The back of a robot's hand needs a cover over its finger servos and their controller, one that fits either hand and comes off with a hex key; 800 a year, used indoors and often knocked. Distances run from the wrist's centre, downward to the fingers and backward: the frame's rear face is 8.7 mm back, with M3 threads 26 mm to each side and 62 mm down; the servos reach 17.7 mm back and 35.5 mm to each side between 77 and 113 mm down; and the controller, 36 mm wide, reaches 13.7 mm back around 60 mm down. The palm cover meets this one in a plane 11 mm back, where it is 88 mm wide at the knuckles, 79 mm at 50 mm down and about 50 mm at its upper end, 24 mm down, and the fingers need everything beyond 116 mm free.

One symmetrical shape serves both hands, so a single mould makes all 800. The material is PC-ABS, painted, with a 2 mm wall, and the shell draws straight off backward.

Its crest lies 22 mm back, which leaves 2.3 mm over the inner servos. The outer servos set the cross-section. Their corners are 35.5 mm from the middle, where an elliptical shell of this size would be only about 16 mm back on its inside and would hit them. So the section is nearly square, with full shoulders.

Two bosses, 9.5 mm across, pass the seam plane and stand directly on the frame. Screw force then goes through them and not through the thin wall. Each has a 2.4 mm floor under a sunk M3 button head. They stand beside the controller and above the servos, where there is room.

The edge stops 0.15 mm short of the seam plane, so the two covers never press on each other.

The part in build123d (millimetres):

```python
"""Hand back."""

import math
from bisect import bisect
from functools import cache
from itertools import accumulate
from types import SimpleNamespace
from build123d import *

CUT = Mode.SUBTRACT
X, Y, Z = Vector(1, 0, 0), Vector(0, 1, 0), Vector(0, 0, 1)
THIN_WALL = 2
DRAFT = 1.5
PALM = ((-122, 44, -9, 21, 4.6), (-108, 44, -18, 22, 4.6), (-97, 44, -22.5, 22, 4.8), (-86, 44, -26.5, 22, 4.8), (-74, 43.5, -26, 22, 4.6), (-50, 39.5, -22, 21, 3.8), (-34, 34, -20, 20, 3.2),
        (-26, 27, -18, 18.5, 2.8), (-20, 19, -14, 16, 2.6))  # height, half breadth, palm side, back, fullness
PALM_TOP = -24
PALM_END = -116
PALM_SEAM = 11
PALM_PLATE = (5, 8.7)
HAND_BACK_SCREWS = [(-26, -62), (26, -62)]


def outline(points, grow=0):
    """A face through corners (u, v) or rounded corners (u, v, radius), with all sides moved out by grow."""
    ring = [Vector(*p[:2]) for p in points]
    sense = math.copysign(1, sum(a.cross(b).Z for a, b in zip(ring, ring[1:] + ring[:1])))
    ends = []
    for k, at in enumerate(ring):
        a, b = (ring[k - 1] - at).normalized(), (ring[(k + 1) % len(ring)] - at).normalized()
        half, convex = math.acos(a.dot(b)) / 2, math.copysign(1, b.cross(a).Z) * sense
        inward = (a + b).normalized()
        at -= inward * (convex * grow / math.sin(half))
        r = points[k][2] + convex * grow if len(points[k]) > 2 else 0
        ends.append((at + a * (r / math.tan(half)), at + inward * (r / math.sin(half) - r), at + b * (r / math.tan(half))) if r > 0 else (at,))
    edges = []
    for this, following in zip(ends, ends[1:] + ends[:1]):
        if len(this) == 3:
            edges.append(Edge.make_three_point_arc(*this))
        if (following[0] - this[-1]).length > 1e-6:
            edges.append(Edge.make_line(this[-1], following[0]))
    return Face(Wire(edges))


def corners(u0, u1, v0, v1, r=0):
    return [(u, v, r) if r else (u, v) for u, v in ((u0, v0), (u1, v0), (u1, v1), (u0, v1))]


def oblong(*sizes):
    return outline(corners(*sizes))


def across(axis, at):
    """The sketch plane square to an axis: (y, z) across x, (x, z) across y, (x, y) across z."""
    return {"x": Plane.YZ.offset(at), "y": Plane.XZ.offset(-at), "z": Plane.XY.offset(at)}[axis]


def slab(sketch, axis, start, end):
    return Solid.extrude(across(axis, start) * sketch, {"x": X, "y": Y, "z": Z}[axis] * (end - start))


def turned(profile, axis="z", centre=(0, 0)):
    """The solid of a profile (radius, place along the axis), revolved about that axis."""
    along = {"x": X, "y": Y, "z": Z}[axis]
    plane = Plane(across(axis, 0).from_local_coords(centre), z_dir=along, x_dir=across(axis, 0).x_dir)
    return plane * Solid.revolve(Plane.XZ * outline(profile), 360, Axis.Z)


def section(z, x0, x1, y0, y1, n, mid, slope, skirt):
    """A skin's outline at height z: x0 to x1 wide at y = mid, y0 to y1 deep. n: 2 an ellipse, 3 full, 6 nearly square; slope is the draft from mid.
    skirt: behind mid its sides run straight on."""
    x, half, edges = (x0 + x1) / 2, (x1 - x0) / 2, []
    for deep in (y0 - mid, y1 - mid):
        lean = min(slope * abs(deep), 0.6 * half)
        turns = [k * math.pi / 200 for k in range(201)]
        rise = [abs(math.sin(t)) ** (2 / n) if 0 < k < 200 else 0 for k, t in enumerate(turns)]
        fine = [(x + (half - lean * r) * math.copysign(abs(math.cos(t)) ** (2 / n), math.cos(t)), mid + deep * r) for t, r in zip(turns, rise)]
        run = [0, *accumulate(math.dist(a, b) for a, b in zip(fine, fine[1:]))]
        spots = [(bisect(run, s := run[-1] * k / 12) - 1, s) for k in range(1, 12)]
        between = [[a + (b - a) * (s - run[i]) / (run[i + 1] - run[i]) for a, b in zip(fine[i], fine[i + 1])] for i, s in spots]
        ways = [Vector(-lean, way * deep, 0).normalized() * (run[-1] / 12) for way in (1, -1)]
        edges.append(Edge.make_spline([Vector(*p, z) for p in (fine[0], *between, fine[-1])], ways, parameters=list(range(13)), scale=False))
    if skirt:
        flare = slope * (y1 - mid)
        edges[1:] = Wire.make_polygon([(x0, mid, z), (x0 - flare, y1, z), (x1 + flare, y1, z), (x1, mid, z)], close=False).edges()
    return Wire(edges)


def even(rows, count):
    """Rows at even steps, on curves that pass through the given ones and never overshoot them."""
    steps = [math.hypot(b[0] - a[0], max(abs(v - u) for u, v in zip(a[1:5], b[1:5]))) for a, b in zip(rows, rows[1:])]
    rates = [[(v - u) / h for u, v in zip(a, b)] for a, b, h in zip(rows, rows[1:], steps)]
    slopes = [rates[0], *([2 * p * q / (p + q) if p * q > 0 else 0 for p, q in zip(a, b)] for a, b in zip(rates, rates[1:])), rates[-1]]
    out = []
    for i in range(count):
        s, k = i * sum(steps) / (count - 1), 0
        while k < len(steps) - 1 and s > steps[k]:
            s, k = s - steps[k], k + 1
        t, h = s / steps[k], steps[k]
        out.append([(1 + 2 * t) * (1 - t) ** 2 * a + t * (1 - t) ** 2 * h * p + t * t * (3 - 2 * t) * b + t * t * (t - 1) * h * q for a, b, p, q in zip(rows[k], rows[k + 1], slopes[k], slopes[k + 1])])
    return out


@cache
def skin(rows, wall=0.0, mid=0.0, draft=0.0, count=22, skirt=False):
    """A smooth solid through rows (z, x0, x1, y0, y1, n), widest at y = mid. With wall: the surface that lies so far inside it."""
    rows = even(rows, count)
    pairs = [(rows[max(k - 1, 0)], rows[min(k + 1, count - 1)]) for k in range(count)]
    slopes = [[(b[i] - a[i]) / (b[0] - a[0]) * (-1 if i % 2 else 1) for i in range(1, 5)] for a, b in pairs]
    sections = []
    for row, slope in zip(rows, slopes):
        mean = sum(slope) / 4
        rise = wall * mean / math.hypot(1, mean)
        sides = [row[i] + (wall * math.hypot(1, s) - rise * s) * (1 if i % 2 else -1) for i, s in zip(range(1, 5), slope)]
        steep = min(math.hypot(1, max(abs(slope[0]), abs(slope[1]))), 4)
        sections.append(section(row[0] + rise, *sides, row[5], mid, math.tan(math.radians(draft)) * steep, skirt))
    return Solid.make_loft(sections)


def centred(*rows):
    """Rows (z, half width, y0, y1, n) of a skin that is the same to both sides."""
    return tuple((z, -half, half, y0, y1, n) for z, half, y0, y1, n in rows)


def tapered(shape, axis, start, end, angle=DRAFT, grow=0, at=None):
    """A prism that widens by angle toward its end, and has its size at the start or at at. shape: the corners of an outline, or a function that gives a face moved out by so much."""
    face = shape if callable(shape) else lambda by: outline(shape, by)
    spread = lambda level: (level - (start if at is None else at)) * math.copysign(1, end - start) * math.tan(math.radians(angle))
    return Solid.make_loft([across(axis, level) * face(grow + spread(level)).outer_wire() for level in (start, end)], ruled=True)


def post(at, seat, side, d=8, pilot=0, depth=0, cored=0, axis="y"):
    """A drafted boss, from its seat out into the shell on that side, with a pilot hole for a tapping screw. A tall one is cored wider down to the pilot."""
    mouth = [(d / 2 - 2, cored), (d / 2 - 1.7, 0)] if cored else []
    hole = [(0, cored + depth), (pilot / 2 - 0.12, cored + depth), (pilot / 2, cored), *mouth] if pilot else [(0, 0)]
    return turned([(r, seat + side * y) for r, y in (*hole, (d / 2, 0), (d / 2 + 0.8, 80), (0, 80))], axis, at)


def well(at, axis, seat, side, floor=2):
    """The recess and hole for an M3 screw that goes in from outside, through a boss that stands on seat."""
    return turned([(0, seat - side), (1.7, seat - side), (1.7, seat + side * floor), (3.25, seat + side * floor), (4.3, seat + side * 80), (0, seat + side * 80)], axis, at)


def behind(axis, level, side):
    """All that lies behind a plane, seen from that side."""
    return slab(oblong(-300, 300, -700, 1800), axis, level, level - side * 600)


def moulding(outer, room, axis, side, parting, windows=(), reliefs=(), bosses=(), slides=()):
    """A shell whose cavity leaves along the axis toward that side. parting: its level, or the solid behind it. The cavity forms the windows, the core the room with its
    bosses and the reliefs; slides are pairs of a solid and the way that it leaves."""
    base = behind(axis, parting, side) if isinstance(parting, (int, float)) else parting
    for boss in bosses:
        room, base = room - boss, base - boss
    return SimpleNamespace(outer=outer, room=room, base=base, axis=axis, side=side, windows=windows, reliefs=reliefs, slides=slides)


def hand_shell_form(side, seat, places, windows=()):
    outer, room = (skin(centred(*PALM), wall, PALM_SEAM, DRAFT, 16).rotate(Axis.Z, -90) for wall in (0, THIN_WALL))
    ends = [tapered(corners(-60, 60, *span), "x", PALM_SEAM - side, PALM_SEAM + 40 * side, 0.6, at=PALM_SEAM) for span in ((-140, PALM_END), (PALM_TOP, 0))]
    return moulding(outer, room, "x", side, PALM_SEAM + side * 0.15, [*ends, *windows, *(well(p, "x", seat, side, 2.4) for p in places)], bosses=[post(p, seat, side, 9.5, axis="x") for p in places])


def hand_back_form():
    return hand_shell_form(1, PALM_PLATE[1], HAND_BACK_SCREWS)


form = hand_back_form()

with BuildPart() as shell:
    add(form.outer)
    for cut in (form.base, form.room, *form.windows, *form.reliefs, *(slide for slide, _ in form.slides)):
        add(cut, mode=CUT)

result = shell.part
```
